This link carries a robot's wrist and the two motors that drive it. Datum: wrist centre; x forward, y left, z up; mm.

- Roll drive behind: 110 spigot, face at x −494, eight M6 on a 70 circle, one 6 dowel at radius 48; wires enter on its axis.
- Wrist: 102 wide, swings ±140° about y; a corner of its tool flange passes x −120.
- Right: reducer, 86 spigot, 107 flange seated at y −64, eight M5 on a 96 circle.
- Left: bearing journal, 63 diameter, flange at y 62, four M4 on a 72 circle.
- Motors 60 square, 104 long, lie across at x −195 (from the right) and −295 (from the left). Their plates sit at y ±55: four M4, 86 × 48.
- Belt covers at y ±76: M4 at x −370 and −110, z ±35.
- Zero notches for a 6 mm gauge pin: the elbow's (J4, the roll) at y −121, z 0, in its face at x −499; the wrist's (J5, the swing) at x 0, z −57, in its left face.
- Torch cable's saddle, on top: two M6 at x −466, z 116, and two M5 at x −440, z 113, all at y ±9.
- Root moment: 200 N m at rest. Screws there must be reachable with the wrist fitted.
- 300 a year.

Weight here loads every axis behind it, and wires and motors need the inside. So this is a hollow sand casting in A356, heat treated to T6.

A 186 mm barrel with walls of 7 to 8 mm leads from the roll drive to two cheeks. The root wall has 12 mm under its screws and a 36 mm hole for the wires. A hand hole of 52 × 90 mm in the barrel's left side reaches those screws with the wrist in place.

The cheeks stand 106 mm apart, 2 mm clear of the wrist on each side. The gap ends at x −130, 10 mm behind the flange's corner. Under the reducer the cheek is 11 mm thick, under the journal 9 mm.

Each motor is 10 mm longer than the inside is wide, so windows of 70 × 82 mm pass through both sides. The belts run inside the covers, at y ±78 to ±87; sunk wells behind them take the motor plates and the pulleys' hubs. An 82 mm hole in the gap's rear wall lets the core out.

The model, in CadQuery:

```python
"""Forearm."""

import math
import cadquery as cq


def on_x(x, y=0, z=0, way=1):
    return cq.Workplane(cq.Plane((x, y, z), (0, 1, 0), (way, 0, 0)))


def on_y(y, x=0, z=0, way=1):
    return cq.Workplane(cq.Plane((x, y, z), (1, 0, 0), (0, way, 0)))


def on_z(z, x=0, y=0, way=1):
    return cq.Workplane(cq.Plane((x, y, z), (1, 0, 0), (0, 0, way)))


def polar(r, degrees, about=(0, 0)):
    return about[0] + r * math.cos(math.radians(degrees)), about[1] + r * math.sin(math.radians(degrees))


def ring(circle_d, count, first=0):
    return [polar(circle_d / 2, first + 360 * k / count) for k in range(count)]


def square(u, v):
    return [(u / 2, v / 2), (-u / 2, v / 2), (-u / 2, -v / 2), (u / 2, -v / 2)]


def pilot(d):
    """The H7 seat that centres a motor or a gear on its h6 spigot."""
    return d + H7


def register(d):
    """The milled seat that only places a link on a reducer's output."""
    return d + (0.1 if d <= 120 else 0.15)


PITCH = {4: 0.7, 5: 0.8, 6: 1}
CLEARANCE = {6: 6.6}  # ISO 273 medium
DRAFT = 1
LEAD_IN = 0.5
H7 = 0.02
DRILL_POINT = 140
NOTCH_W = 6  # each joint has a notch on both sides, cut with its seats; at zero a 6 mm gauge pin lies in both
FOREARM_L = 750
J4_OUT_BOLTS = ring(70, 8)
J5_CASE_BOLTS = ring(96, 8, 22.5)
J4_OUT_D = 110
J4_DOWEL_D = 6
J4_DOWEL_AT = [(48, 0)]
J5_SPIGOT_D = 86
J5_FLANGE_D = 107
WRIST_BUNDLE_D = 9
ZERO_PAD_W = 18
J4_X = (158, 251)
J4_D = 228
MARK_W = 44
MARK_R = 122
KEEL_W = 32
ROOT_X, ROOT_T, BARREL_D, BARREL_X, ROOT_WALL = J4_X[1] + 2 - FOREARM_L, 12, 186, -413, 15
SIDE_Y, SIDE_H, GAP_Y, GAP_X, SPINE_D = 76, 110, 53, -130, (138, 116)
CHEEK_R = {-1: 71, 1: 52}  # near: J5 reducer; far: J6 drive
WELL_H, WELL_X, WELL_FLOOR, CHEEK_FLOOR, FLOOR_T = 84, -382, 55, 62, 8
MOTOR_X, WINDOW = {-1: -195, 1: -295}, (70, 82)
PLATE_BOLTS = square(86, 48)
SIDE_BOLTS = [(x, z) for x in (-370, -110) for z in (-35, 35)]
COVER_FACE_X = BARREL_X - 1
ACCESS_D, GAP_WALL = 82, 6  # the core's way out, and a straight driver's way to the J4 screws
HAND_HOLE, HAND_PAD = (52, 90, 4), (64, 118, 6)  # the J4 screws are set and checked here, with the wrist in place
HAND_Y, HAND_X = 96, -450
SIDE_POST_D, MOTOR_BAY, TIE_BAR_X, TIE_BAR = 13, (-354, -136), -372, (20, 6)
TIE_BAR_TOP = -6
J5_SEAT_Y = -64
JOURNAL_D = 63  # the journal has play in it, and centres on its bearing before it is screwed tight
SADDLE_LUGS = ((ROOT_X + 22, 18, 116), (ROOT_X + 52, 10, 113))  # for the torch cable's saddle: start, length, top
J5_MARK_R = 58


def outline(*corners):
    """A closed sketch through corners (u, v) or (u, v, fillet radius)."""
    points = [tuple(corner[:2]) for corner in corners]
    sketch = cq.Sketch().polygon(points + points[:1])
    for u, v, radius in (corner for corner in corners if len(corner) == 3 and corner[2]):
        sketch = sketch.vertices(cq.selectors.NearestToPointSelector((u, v, 0))).fillet(radius).reset()
    return sketch


def panel(u0, u1, v0, v1, radius=0):
    return outline((u0, v0, radius), (u1, v0, radius), (u1, v1, radius), (u0, v1, radius))


def centred(w, h, radius=0, at=(0, 0)):
    return panel(at[0] - w / 2, at[0] + w / 2, at[1] - h / 2, at[1] + h / 2, radius)


def spin(face, *corners):
    """Revolves corners (radius, height, fillet) about the plane's normal."""
    plane = face.plane
    section = cq.Workplane(cq.Plane(plane.origin, plane.xDir, plane.yDir * -1))
    return section.placeSketch(outline(*corners)).revolve(360, (0, 0, 0), (0, 1, 0))


def bore(face, *steps):
    """A stepped through bore, (diameter, depth) from its face inward, with a lead-in at each step."""
    corners, above = [(0, 0.5), (steps[0][0] / 2 + LEAD_IN, 0.5)], 0
    for d, depth in steps:
        corners += [(d / 2 + LEAD_IN, -above), (d / 2, -above - LEAD_IN), (d / 2, -depth)]
        above = depth
    corners[-1] = (d / 2, -depth - 0.5)
    return spin(face, *corners, (0, -depth - 0.5))


def drill(face, at, d, depth):
    """Through holes."""
    return face.pushPoints(at).circle(d / 2).extrude(-depth - 0.5)


def tap(face, at, d, depth):
    """Blind tapped holes, with their core drilled deeper."""
    core, drill_depth = (d - PITCH[d]) / 2, depth + 3 * PITCH[d]
    point = core / math.tan(math.radians(DRILL_POINT / 2))
    cutter = spin(on_z(0), (0, 0), (d / 2, 0), (d / 2, -depth), (core, -depth), (core, -drill_depth), (0, -drill_depth - point)).val()
    return face.pushPoints(at).eachpoint(lambda loc: cutter.moved(loc), True)


def zero_notch(plane, length):
    """A round-bottomed zero notch in a rim, from a face inward; the face's x axis points out of the rim."""
    r = NOTCH_W / 2
    return cq.Workplane(plane).moveTo(8, r).lineTo(0, r).threePointArc((-r, 0), (0, -r)).lineTo(8, -r).close().extrude(-length)


# The forearm's sides: a long flat that ends in the round cheek
h, r = SIDE_H / 2, CHEEK_R[-1]
meet = -math.sqrt(r**2 - h**2)
near_side = (
    on_y(0, way=-1)
    .moveTo(COVER_FACE_X, -h)
    .lineTo(meet, -h)
    .threePointArc((r, 0), (meet, h))
    .lineTo(COVER_FACE_X, h)
    .close()
    .extrude(SIDE_Y, taper=DRAFT)
)
r = CHEEK_R[1]
far_side = (
    on_y(0)
    .moveTo(COVER_FACE_X, -h)
    .lineTo(GAP_X, -h)
    .lineTo(0, -r)
    .threePointArc((r, 0), (0, r))
    .lineTo(GAP_X, h)
    .lineTo(COVER_FACE_X, h)
    .close()
    .extrude(SIDE_Y, taper=DRAFT)
)

# Skin
forearm = (
    spin(on_x(0), (0, BARREL_X - 5), (BARREL_D / 2 - 1, BARREL_X - 5), (BARREL_D / 2 - 1, BARREL_X), (SPINE_D[0] / 2, BARREL_X + 3, 21),
         (SPINE_D[1] / 2, GAP_X - 10), (SIDE_H / 2 - 4, GAP_X + 5), (0, GAP_X + 5))
    .intersect(cq.Workplane("XY").box(1200, 2 * SIDE_Y - 4, 300))
    .union(near_side)
    .union(far_side)
    .cut(on_z(-100).placeSketch(panel(GAP_X, 100, -GAP_Y, GAP_Y, 8)).extrude(200))
    .union(spin(on_x(0), (0, ROOT_X), (J4_D / 2, ROOT_X), (J4_D / 2, ROOT_X + ROOT_T, 4), (BARREL_D / 2 + 2, ROOT_X + ROOT_T, 5),
                (BARREL_D / 2, BARREL_X - 1), (0, BARREL_X - 1)))
    .union(on_y(GAP_Y).placeSketch(panel(-ZERO_PAD_W / 2, ZERO_PAD_W / 2, CHEEK_R[1] - 6, J5_MARK_R, 2)).extrude(SIDE_Y - GAP_Y, taper=DRAFT))  # J5 zero mark
    .union(on_x(ROOT_X).placeSketch(panel(-MARK_R, -80, -MARK_W / 2, MARK_W / 2, 1)).extrude(21))  # J4 zero mark
    .union(on_x(ROOT_X).placeSketch(panel(-KEEL_W / 2, KEEL_W / 2, -118, 120, 2)).extrude(16))
    .union(on_x(ROOT_X + 5).placeSketch(panel(-KEEL_W / 2 + 2, KEEL_W / 2 - 2, -107, -80, 3)).extrude(40))
)
for x, length, top in SADDLE_LUGS:
    forearm = forearm.union(on_x(x).placeSketch(panel(-KEEL_W / 2, KEEL_W / 2, 80, top, 3)).extrude(length))
curved_pad = (
    cq.Workplane("XY")
    .placeSketch(panel(ROOT_X + 8, ROOT_X + 60, BARREL_D / 2 - 2, BARREL_D / 2 + 3.5, 1))
    .revolve(36, (0, 0, 0), (1, 0, 0))
    .rotate((0, 0, 0), (1, 0, 0), 216)
)
forearm = (
    forearm
    .union(on_x(ROOT_X + 5).placeSketch(panel(-8, 8, 80, 112)).extrude(50))
    .union(curved_pad)  # curved pad under the barrel
    .union(on_y(HAND_Y, HAND_X).placeSketch(centred(*HAND_PAD)).extrude(-40))
)

# Hollows
inner_y = WELL_FLOOR - FLOOR_T
forearm = (
    forearm
    .cut(spin(on_x(0), (0, ROOT_X + ROOT_WALL), (BARREL_D / 2 - 6, ROOT_X + ROOT_WALL, 6), (BARREL_D / 2 - 7, BARREL_X - 9, 10), (0, BARREL_X - 9)))
    .cut(on_x(BARREL_X - 20).placeSketch(centred(2 * inner_y, 96, 12)).extrude(GAP_X - GAP_WALL - BARREL_X + 20))
)
posts = [
    centred(SIDE_POST_D + 14 * (x < GAP_X), 26, 6, (x - 7 * (x < GAP_X), z + math.copysign(6.5, z)))
    for x, z in SIDE_BOLTS
]
for side, cheek_floor in ((-1, -J5_SEAT_Y), (1, CHEEK_FLOOR)):
    floor = on_y(side * cheek_floor, way=side)
    well = (
        floor
        .moveTo(WELL_X, -WELL_H / 2)
        .lineTo(0, -WELL_H / 2)
        .threePointArc((WELL_H / 2, 0), (0, WELL_H / 2))
        .lineTo(WELL_X, WELL_H / 2)
        .close()
        .extrude(30)
        .cut(floor.placeSketch(*posts).extrude(30))
    )
    forearm = (
        forearm
        .cut(well)
        .cut(on_y(side * WELL_FLOOR, way=side).placeSketch(panel(*MOTOR_BAY, -WELL_H / 2, WELL_H / 2, 10)).extrude(30))
        .cut(on_y(-70, MOTOR_X[side]).placeSketch(centred(*WINDOW, 6)).extrude(140))
    )
forearm = (
    forearm
    .cut(on_x(GAP_X + 1).circle(ACCESS_D / 2).extrude(-10))
    .cut(on_y(HAND_Y + 5, HAND_X).placeSketch(centred(*HAND_HOLE)).extrude(-40))
    .union(on_y(-inner_y, TIE_BAR_X, TIE_BAR_TOP - TIE_BAR[1] / 2).placeSketch(centred(*TIE_BAR, 2)).extrude(2 * inner_y))
    .cut(on_z(0, TIE_BAR_X).pushPoints(ring(WRIST_BUNDLE_D + 7, 2, 90)).circle(5).extrude(-20))
)

# Seats
forearm = (
    forearm
    .cut(bore(on_x(ROOT_X, way=-1), (register(J4_OUT_D), 3), (36, ROOT_WALL)))
    .cut(bore(on_y(-SIDE_Y, way=-1), (J5_FLANGE_D + 1, SIDE_Y + J5_SEAT_Y), (pilot(J5_SPIGOT_D), SIDE_Y - GAP_Y)))
    .cut(bore(on_y(CHEEK_FLOOR), (JOURNAL_D, CHEEK_FLOOR - GAP_Y)))
)

# Holes
j4_out_face = on_x(ROOT_X + 3, way=-1)
forearm = (
    forearm
    .cut(drill(j4_out_face, J4_OUT_BOLTS, CLEARANCE[6], ROOT_WALL - 3))
    .cut(drill(j4_out_face, J4_DOWEL_AT, J4_DOWEL_D, ROOT_WALL - 3))
    .cut(tap(on_y(HAND_Y, HAND_X), square(46, 104), 4, 10))
    .cut(drill(on_y(J5_SEAT_Y, way=-1), J5_CASE_BOLTS, 5, -J5_SEAT_Y - GAP_Y))
    .cut(drill(on_y(CHEEK_FLOOR), ring(72, 4, 45), 4, CHEEK_FLOOR - GAP_Y))
)
for side in (-1, 1):
    forearm = (
        forearm
        .cut(drill(on_y(side * WELL_FLOOR, MOTOR_X[side], 0, side), PLATE_BOLTS, 4, FLOOR_T))
        .cut(tap(on_y(side * SIDE_Y, way=side), SIDE_BOLTS, 4, 12))
    )
for (x, length, top), d in zip(SADDLE_LUGS, (6, 5)):
    forearm = forearm.cut(tap(on_z(top, x + length / 2), ring(18, 2, 90), d, 2 * d))

# Zero notches of J4 and J5
forearm = (
    forearm
    .cut(zero_notch(cq.Plane((ROOT_X, 1 - MARK_R, 0), (0, -1, 0), (-1, 0, 0)), 10))
    .cut(zero_notch(cq.Plane((0, SIDE_Y, 1 - J5_MARK_R), (0, 0, -1), (0, 1, 0)), SIDE_Y - GAP_Y + 0.5))
)

result = forearm
```
